Behind a motor's stator, five leads must reach two panel connectors without touching a spinning steel disc. Stations run rearward from the stator stack. The surrounding bore is 91 mm; a shield's spigot, a ring 86 mm across inside, closes it at 38.5 mm, and the shield's web, with windows for the connectors, follows at 42.7 mm. End turns and their jumpers fill the first 12.4 mm. The disc, 69 mm across, spins at 3,500 rpm from 15.5 to 40.5 mm, and the 52.6 mm rotor passes through from behind during assembly. The connectors snap into a 1.6 mm panel, are 4.6 mm deep by 12 and 7 mm wide, and sit at 39.3 mm radius, 60 and 120 degrees anticlockwise seen from behind, facing rearward. A notch in the stack at 0 degrees, 3.1 mm wide with its floor at 43.9 mm radius, can fix the angle. Leads and end turns reach 150 C; 5,000 a year.

The leads need a channel that is shut toward the disc and open toward the winding, so the piece is a ring-shaped trough. It is moulded in PPS-GF40 for the heat, with the core forming the trough.

An inner sleeve of 35.3 mm radius clears the disc by 0.8 mm. It runs on to 41.2 mm, past the disc's rear face, so no lead can fall in. In front, a baffle from 13 to 14.3 mm covers the jumpers and leaves a 56 mm hole for the rotor. The rear wall is the connectors' 1.6 mm panel.

No screws are needed: with a rim 38.2 mm long it is trapped between stack and spigot with 0.3 mm of play, and a tab in the notch stops it turning. The rim has only 0.1 mm of play in the bore, so the gate lies on a flat 0.6 mm deep, where a 0.5 mm stub does no harm.

CAD program (CadQuery, mm):

```python
"""Lead guard. A ring-shaped trough, shut toward the rotor, that holds the stator's leads and carries their headers.
It lies in the stator's seat, trapped between the stack and the rear spigot; its tab enters the stack's notch."""

from math import radians, tan
import cadquery as cq

housing_end = 159
cast_r = 0.5
spigot_h = 5
sheet_t, pack_sheets, packs = 0.5, 51, 3
sheets = pack_sheets * packs
stack_l = sheets * sheet_t
stack_at = 39
stack_end = stack_at + stack_l
stator_d = 91
notch_w, notch_floor = 3.1, 43.9  # in the stack; a pin from the surrounding bore lies in it too, but only from 6 inside the stack's end, clear of the tab
guard_play, guard_end_play, guard_t, guard_rim_t, guard_panel_t, guard_draft = 0.1, 0.3, 1.3, 1.6, 1.6, tan(radians(0.55))
guard_l = housing_end - spigot_h - guard_end_play - stack_end
guard_r, guard_hole, guard_baffle_at, guard_lip_h, guard_tab_l = 35.3, 56, 13, 3, 3
gate_sunk, gate_pad_w = 0.6, 12  # the gate lies on a flat, so that a vestige of 0.5 clears the housing's bore
guard_flat = stator_d / 2 - guard_play - gate_sunk
header_r = 39.3
header_h = 4.6
power_header, sensor_header = (60, 12), (120, 7)  # angle and width
headers = (power_header, sensor_header)
plug_play = 0.05


def outline(points):
    """A closed outline through corners (u, v) or (u, v, radius)."""
    corners = [p[:2] for p in points]
    sketch = cq.Sketch().polygon(corners + corners[:1])
    for u, v, r in (p for p in points if len(p) == 3):
        sketch = sketch.vertices(cq.selectors.NearestToPointSelector((u, v, 0))).fillet(r).reset()
    return sketch


def box_outline(x0, x1, y0, y1, r, z):
    sketch = outline([(x0, y0, r), (x1, y0, r), (x1, y1, r), (x0, y1, r)])
    return sketch.moved(cq.Location(cq.Vector(0, 0, z)))


def drafted_strip(y0, y1, height):
    """A section that stands on z = 0 and leans in with the guard's rim."""
    lean = height * guard_draft
    return cq.Workplane("YZ").polyline([(y0, 0), (y1, 0), (y1 - lean, height), (y0 - lean, height)]).close()


rim, panel, lip = stator_d / 2 - guard_play, guard_l - guard_panel_t, guard_l + guard_lip_h
baffle, sleeve = guard_baffle_at + guard_t, guard_r + guard_t

# an outline of (radius, z), revolved about z
half_section = outline([(rim, 0), (rim - guard_l * guard_draft, guard_l, cast_r), (sleeve + 0.2, guard_l), (sleeve + 0.1, lip),
                        (guard_r + (lip - baffle) * guard_draft, lip), (guard_r, baffle, cast_r), (guard_hole / 2, baffle), (guard_hole / 2, guard_baffle_at),
                        (sleeve, guard_baffle_at, guard_t), (sleeve + (panel - guard_baffle_at) * guard_draft, panel),
                        (rim - guard_rim_t - panel * guard_draft, panel, cast_r), (rim - guard_rim_t, 0)])
guard = cq.Workplane("XZ").placeSketch(half_section).revolve(360, (0, 0, 0), (0, 1, 0))

# the gate's flat, and a pad behind it that keeps the wall
guard = guard.cut(drafted_strip(guard_flat, rim + 1, guard_l).extrude(rim, both=True))
guard = guard.union(drafted_strip(guard_flat - guard_t, guard_flat - guard_t / 2, panel).extrude(gate_pad_w / 2, both=True))

tab_sections = [box_outline(notch_floor + 0.15 + g, rim - 0.05 - g, g - notch_w / 2 + 0.1, notch_w / 2 - 0.1 - g, 0.3, z)
                for z, g in ((0, 0), (-guard_tab_l, 0.1))]
guard = guard.union(cq.Workplane("XY").placeSketch(*tab_sections).loft(ruled=True))

for angle, width in headers:
    guard = guard.cut(
        cq.Workplane("XY", origin=(0, 0, panel))
        .polarArray(header_r, angle, 360, 1)
        .rect(header_h + 2 * plug_play, width + 2 * plug_play)
        .extrude(guard_panel_t)
    )

result = guard
```
